- Joins a servo motor's housing to the electronics box behind it; carries rear bearing and encoder. 3,000 a year.
- Datum: shaft axis and the housing's rear face; x left seen from behind, y up, z forward, mm.
- Housing: 98.3 square, bore 86; M4 threads at (±44.3, 26.7) and (±26.7, −44.3); 3 mm dowel at (26.7, 44.3).
- Bearing: 35 × 11, z +5.4 to −5.6, sliding, with a 2 mm wave spring behind it. 210 N radial, 120 N axial.
- Encoder: 36 diameter, on a flat spring 46.2 square and 52 over its screw eyes, two M3 screws at (±22.5, 0), seat at z −13.6, rear at −38.6.
- Box: 79.5 square, centre y 4.75, front z −46.6; M4 screws at (±31, 30) and (±31, −20.5), 8 mm bite; 3 mm dowels at (±26, −28). Its O-ring needs a flat face. Its earth screw, 8 across with its washer, stands 7 mm out of its front at (−2.5, 35).
- Five leads cross in a 9 mm grommet at (0, 31.5).
- Earths the housing through the box: both joint faces stay free of paint.
- Washed down, IP66. Casting tools open in one straight pull.

This piece changes a 98 mm square into a 79.5 mm one and needs a wall in the middle. A gravity die-casting in A356 gives both, with draft along the shaft so that the die opens that way. Only the spigot, seats, joint faces, holes and the spot-faces on two ears are machined.

The motor side has a spigot 7 mm long and 85.92 mm across, with an O-ring groove. The bearing seat is turned in the same holding, to 35.02 mm, so the outer ring can slide under its spring.

The partition is 4.5 mm thick. With the 1.5 mm encoder pads that makes 6 mm, but the M3 holes are 8 mm deep. Bosses on the motor side keep them blind.

The housing screws pass through ears 12.9 mm thick. The model draws the corner between ear and body sharp, but the casting needs a radius of about 1.5 mm there. The upper two screw heads, 7 mm across, stand only 0.46 mm from the body's side and would ride up on it. So these two ears have a spot-face 7.6 mm across and 0.5 mm deep, which cuts the radius away to 0.16 mm from the body's side and leaves 12.4 mm of ear under the heads. Behind the wall, the encoder's room has a 6 mm gusset in each lower corner. It leaves 3.6 mm of metal beside each dowel hole; a plain 4 mm radius would leave 1.1 mm.

The model, in FreeCAD:

```python
"""Transition.

The model's z = 0 is the housing's rear face. HOUSING_END, REAR_SEAT, REAR_END, WALL_FRONT, WALL_BACK and
ENCODER_SEAT count from the motor's mounting face, 108.4 mm ahead of it.
"""

import math
import FreeCAD as App
import Part
from FreeCAD import Vector

FLANGE_T = 10.2
HOUSING_L = 98.2
TRANSITION_L = 46.6
HOUSING_END = -FLANGE_T - HOUSING_L
STOCK = 1
DRAFT_OUT, DRAFT_IN = 1, 2  # degrees
CAST_R = 1.5                # inside corners
LEAD_IN = 0.5               # chamfer on seats and spigots
GLAND_W = 2
GLAND_DEPTH = 1.15
SPIGOT_L, SPIGOT_WALL, SPIGOT_PLAY, SPIGOT_GLAND = 7, 4, 0.08, 3.5
DOWEL_D = 3
DOWEL_DEPTH = 4.5
DOWEL_PLAY = 0.2
CLEAR = {2.5: 2.9, 3: 3.4, 4: 4.5}
PITCH = {2.5: 0.45, 3: 0.5, 4: 0.7, 6: 1}  # coarse threads
FRAME = 98.3
RIB_T = 3
REAR_BEARING, REAR_SEAT = (15, 35, 11), -103   # 6202
REAR_END = REAR_SEAT - REAR_BEARING[2]
REAR_PLAY = 0.02  # the rear bearing floats
WAVE_L = 2
SHOULDER = 32               # walls and floors of the four corner channels
CHANNEL_R, BACK_R = 8, 4
TIE_OUT, TIE_ALONG = 44.3, 26.7
TIES = [(s * TIE_OUT, TIE_ALONG) for s in (1, -1)] + [(s * TIE_ALONG, -TIE_OUT) for s in (1, -1)]  # the lower two
CLOCK_PIN = (TIE_ALONG, TIE_OUT)
STATOR_D = 86
EAR_T, COLLAR_TOP = 12.9, 48.2
SPOT_D, SPOT_DEPTH = 7.6, 0.5  # on the upper two ears: clears the casting's radius beside the body, which is drawn sharp
WEDGE_START, WEDGE_TOP, WEDGE_LOW, CHINE = 19.6, 22.5, -28, -31.7
SCOOP_END = 44.6
WALL_FRONT, WALL_BACK = REAR_END - WAVE_L, -120.5  # the partition
REAR_HUB_D, WALL_HOLE_D, PAD_D, PAD_H = 44, 24, 9, 1.5  # two pads carry the encoder's spring
ENCODER_SEAT = WALL_BACK - PAD_H
ENCODER_CIRCLE, ENCODER_BOSS_D, ENCODER_BOSS_H, ENCODER_THREAD = 45, 8, 6, 7
GROMMET_AT = (0, 31.5)
GROMMET_D = 9
HEADROOM = (3, -0.6)  # its room is this much higher and lower than that of the box
GUSSET = 6            # across the lower corners of its room; it leaves 3.6 of wall at each dowel
KEELS, KEEL_PITCH = 3, 16                                      # ribs underneath
BOX_W, BOX_RISE = 79.5, 4.75
BEVEL_H, BEVEL_W = 15, 2.5
ROOF, FLOOR = BOX_RISE + BOX_W / 2, BOX_RISE - BOX_W / 2
ROOM_LONG, ROOM_SHORT, ROOM_R = (35, 19.25), (25, 31.75), 4  # a cross of two rectangles
BOX_SCREW = (31, 25.25)
BOX_SCREW_BITE = 8
BOX_DOWELS = [(s * 26, -32.75) for s in (1, -1)]


def lean(height, degrees):
    return height * math.tan(math.radians(degrees))


def four(x, y):
    return [(x, y), (-x, y), (-x, -y), (x, -y)]


def both_sides(half):
    """An outline from its +x half, given from the bottom up."""
    return half + [(-x, *rest) for x, *rest in reversed(half)]


def outline(corners, z=0):
    """A closed wire at z through corners (x, y) or (x, y, radius)."""
    points = [Vector(c[0], c[1], z) for c in corners]
    count = len(points)
    bends = []
    for i, corner in enumerate(corners):
        p = points[i]
        if len(corner) < 3:
            bends.append((p,))
            continue
        radius = corner[2]
        a = (points[i - 1] - p).normalize()
        b = (points[(i + 1) % count] - p).normalize()
        half = a.getAngle(b) / 2
        inward = (a + b).normalize()
        run = radius / math.tan(half)
        bends.append((p + a * run, p + inward * (radius / math.sin(half) - radius), p + b * run))
    edges = []
    for i, bend in enumerate(bends):
        if len(bend) == 3:
            edges.append(Part.Arc(*bend).toShape())
        edges.append(Part.LineSegment(bend[-1], bends[(i + 1) % count][0]).toShape())
    return Part.Wire(edges)


def turn(profile):
    """Revolves a profile of (radius, z) about z."""
    face = Part.Face(outline(profile)).rotated(Vector(0, 0, 0), Vector(1, 0, 0), 90)
    return face.revolve(Vector(0, 0, 0), Vector(0, 0, 1), 360)


def loft(sections):
    return Part.makeLoft(sections, True, True)


def flat_loft(sections):
    """A loft whose flat walls are true planes, so that they merge with walls in line with them."""
    faces = [Part.Face(f.OuterWire) if f.OuterWire.findPlane() else f for f in loft(sections).Faces]
    skin = Part.Compound(faces)
    skin.sewShape()
    return Part.Solid(skin.Shells[0])


def drill(z, spots, d, depth, way=-1, point=True):
    """Holes that start at z and run down, or up with way=1, with the drill's point."""
    tip = depth + (lean(d / 2, 20) if point else 0)
    hole = turn([(0, 0), (d / 2, 0), (d / 2, way * depth), (0, way * tip)])
    return [hole.translated(Vector(x, y, z)) for x, y in spots]


def tap_drill(d):
    return round(d - PITCH[d], 2)


def tap(z, spots, d, depth, way=-1):
    """Blind threads, drilled two pitches deeper."""
    return (drill(z, spots, d, depth, way, point=False)
            + drill(z, spots, tap_drill(d), depth + 2 * PITCH[d], way))


def spigot(d, root, way):
    """A spigot with its O-ring gland, from the root to the tip."""
    r, gland = (d - SPIGOT_PLAY) / 2, d / 2 - GLAND_DEPTH
    near, far = SPIGOT_GLAND - GLAND_W / 2, SPIGOT_GLAND + GLAND_W / 2
    steps = [(r, 0), (r, near), (gland, near), (gland, far), (r, far), (r, SPIGOT_L - LEAD_IN), (r - LEAD_IN, SPIGOT_L)]
    return [(x, root + way * z) for x, z in steps]


def room_corners(inset):
    """The encoder's room. A gusset fills each lower corner, where a dowel goes in."""
    (wide, low), (narrow, high) = [(x - inset, y - inset) for x, y in (ROOM_LONG, ROOM_SHORT)]
    top, bottom = HEADROOM[0] + high, HEADROOM[1] - high
    side = [(narrow - GUSSET, bottom), (narrow, bottom + GUSSET), (narrow, -low), (wide, -low), (wide, low), (narrow, low), (narrow, top)]
    return [(x, y, ROOM_R) for x, y in raised(both_sides(side))]


def encoder_screws():
    return [(s * ENCODER_CIRCLE / 2, 0) for s in (1, -1)]


def raised(spots):
    """Places on the box, counted from the shaft's axis."""
    return [(x, y + BOX_RISE) for x, y in spots]


def scoops():
    """The upper corner channels, which run out in a round end."""
    centre, top, far = SHOULDER + CHANNEL_R, FRAME / 2, FRAME
    run = SCOOP_END - CHANNEL_R
    wall = [(SHOULDER, SHOULDER, CHANNEL_R - 0.2), (SHOULDER, top, BACK_R), (SHOULDER - 2 * BACK_R, top), (SHOULDER - 2 * BACK_R, far)]
    end = Part.Face(outline([(centre, SHOULDER), *wall, (centre, far)], -run))
    end = end.revolve(Vector(centre, 0, -run), Vector(0, -1, 0), 90)
    scoop = Part.Face(outline([(far, SHOULDER), *wall, (far, far)], -run)).extrude(Vector(0, 0, run + far))
    scoop = scoop.fuse(end).removeSplitter()
    tilt = DRAFT_OUT * math.sqrt(2)
    right = scoop.rotated(Vector(centre, centre, 0), Vector(1, -1, 0), tilt)
    left = scoop.mirror(Vector(0, 0, 0), Vector(1, 0, 0)).rotated(Vector(-centre, centre, 0), Vector(1, 1, 0), tilt)
    return [right, left]


def transition_blank():
    """The casting before its scoops."""
    front, back = STOCK, -TRANSITION_L - STOCK
    side, edge = BOX_W / 2, FRAME / 2
    wall_front, wall_back = WALL_FRONT - HOUSING_END, WALL_BACK - HOUSING_END
    ring, seat, tip, draft = STATOR_D / 2, REAR_BEARING[1] / 2 - STOCK, SPIGOT_L + STOCK, 0.3

    def body(z):
        grow = lean(z + TRANSITION_L, DRAFT_OUT)
        roof = COLLAR_TOP + (COLLAR_TOP - ROOF) * z / TRANSITION_L
        return outline(both_sides([(side - BEVEL_W + grow, FLOOR - grow), (side + grow, CHINE - grow),
                                   (side + grow, ROOF - BEVEL_H), (side - BEVEL_W + grow, roof)]), z)

    def collar(z):
        less = lean(front - z, DRAFT_OUT)
        return outline(both_sides([(SHOULDER - less, less - edge, BACK_R), (SHOULDER - less, less - SHOULDER, CHANNEL_R),
                                   (edge - less, less - SHOULDER, 0.6), (edge - less, SHOULDER + 1)]), z)

    def wedge(z, out, low, root):
        """low: its lower edge outside; root: the same inside the body."""
        return outline(both_sides([(side - 3, root), (out, low), (out, WEDGE_TOP - lean(front - z, DRAFT_OUT))]), z)

    casting = loft([body(back), body(front)])
    added = [flat_loft([collar(-EAR_T), collar(front)])]
    knee, ear = lean(front + WEDGE_START, DRAFT_OUT), lean(front + EAR_T, DRAFT_OUT)
    added.append(flat_loft([wedge(1 - TRANSITION_L, side - 0.3, CHINE + 0.5, CHINE - 0.5),
                            wedge(-WEDGE_START, edge - knee, WEDGE_LOW, CHINE - 1),
                            wedge(-EAR_T, edge - ear, 0.8 - SHOULDER, CHINE - 0.2)]))
    for k in range(KEELS):
        x = (k - (KEELS - 1) / 2) * KEEL_PITCH
        added.append(loft([outline([(x - w, FLOOR + 2), (x - w, low), (x + w, low), (x + w, FLOOR + 2)], z)
                           for z, w, low in ((2 - TRANSITION_L, RIB_T / 2 - 0.3, FLOOR + 1), (-EAR_T, RIB_T / 2 + 0.3, 1 - edge))]))
    for shape in added:
        casting = casting.fuse(shape)
    casting = casting.removeSplitter()
    # the encoder's room
    casting = casting.cut(loft([outline(room_corners(inset), z)
                                for z, inset in ((back, 0), (wall_back, lean(wall_back - back, DRAFT_IN)))]))
    # the spigot, the room for the end turns, the bearing's hub and the encoder's pads
    casting = casting.fuse(turn([(0, front), (ring + STOCK + draft, front), (ring + STOCK, tip), (0, tip)]))
    height = PAD_H + STOCK
    for x, y in encoder_screws():
        casting = casting.fuse(Part.makeCone(PAD_D / 2, PAD_D / 2 - lean(height, DRAFT_IN), height,
                                             Vector(x, y, wall_back), Vector(0, 0, -1)))
    casting = casting.cut(turn([(REAR_HUB_D / 2, tip), (REAR_HUB_D / 2 + 2 * draft, wall_front, CAST_R),
                                (ring - SPIGOT_WALL - draft, wall_front, CAST_R), (ring - SPIGOT_WALL + draft, tip)]))
    casting = casting.cut(turn([(0, tip), (seat + draft, tip), (seat - draft, wall_front + STOCK),
                                (WALL_HOLE_D / 2 - STOCK, wall_front + STOCK),
                                (WALL_HOLE_D / 2 - STOCK - draft, wall_back), (0, wall_back)]))
    height = ENCODER_BOSS_H + 1
    for x, y in encoder_screws():
        casting = casting.fuse(Part.makeCone(ENCODER_BOSS_D / 2, ENCODER_BOSS_D / 2 - lean(height, DRAFT_IN), height,
                                             Vector(x, y, wall_front - 1)))
    return casting.removeSplitter()


def transition_casting():
    casting = transition_blank()
    for scoop in scoops():
        casting = casting.cut(scoop)
    return casting


seat, floor, pad = (REAR_BEARING[1] + REAR_PLAY) / 2, WALL_FRONT - HOUSING_END, ENCODER_SEAT - HOUSING_END
transition = transition_casting()
transition = transition.common(turn([
    (FRAME, 0), *spigot(STATOR_D, 0, 1), (seat + LEAD_IN, SPIGOT_L), (seat, SPIGOT_L - LEAD_IN), (seat, floor),
    (WALL_HOLE_D / 2, floor), (WALL_HOLE_D / 2, -TRANSITION_L), (FRAME, -TRANSITION_L)]))
holes = drill(pad - 2 * STOCK, encoder_screws(), PAD_D + 1, 2 * STOCK, way=1, point=False)
holes += drill(0, TIES, CLEAR[4], EAR_T + 0.5, point=False)
holes += drill(-EAR_T, TIES[:2], SPOT_D, SPOT_DEPTH, way=1, point=False)
holes += drill(0, [CLOCK_PIN], DOWEL_D + DOWEL_PLAY, DOWEL_DEPTH + 1)
holes += drill(floor + 2, [GROMMET_AT], GROMMET_D, 2 + floor - pad, point=False)
holes += tap(pad, encoder_screws(), 3, ENCODER_THREAD, way=1)
holes += tap(-TRANSITION_L, raised(four(*BOX_SCREW)), 4, BOX_SCREW_BITE + 1.5, way=1)
holes += drill(-TRANSITION_L, raised(BOX_DOWELS), DOWEL_D + DOWEL_PLAY, DOWEL_DEPTH + 1, way=1)
for hole in holes:
    transition = transition.cut(hole)

result = transition.removeSplitter()
Part.show(result)
```
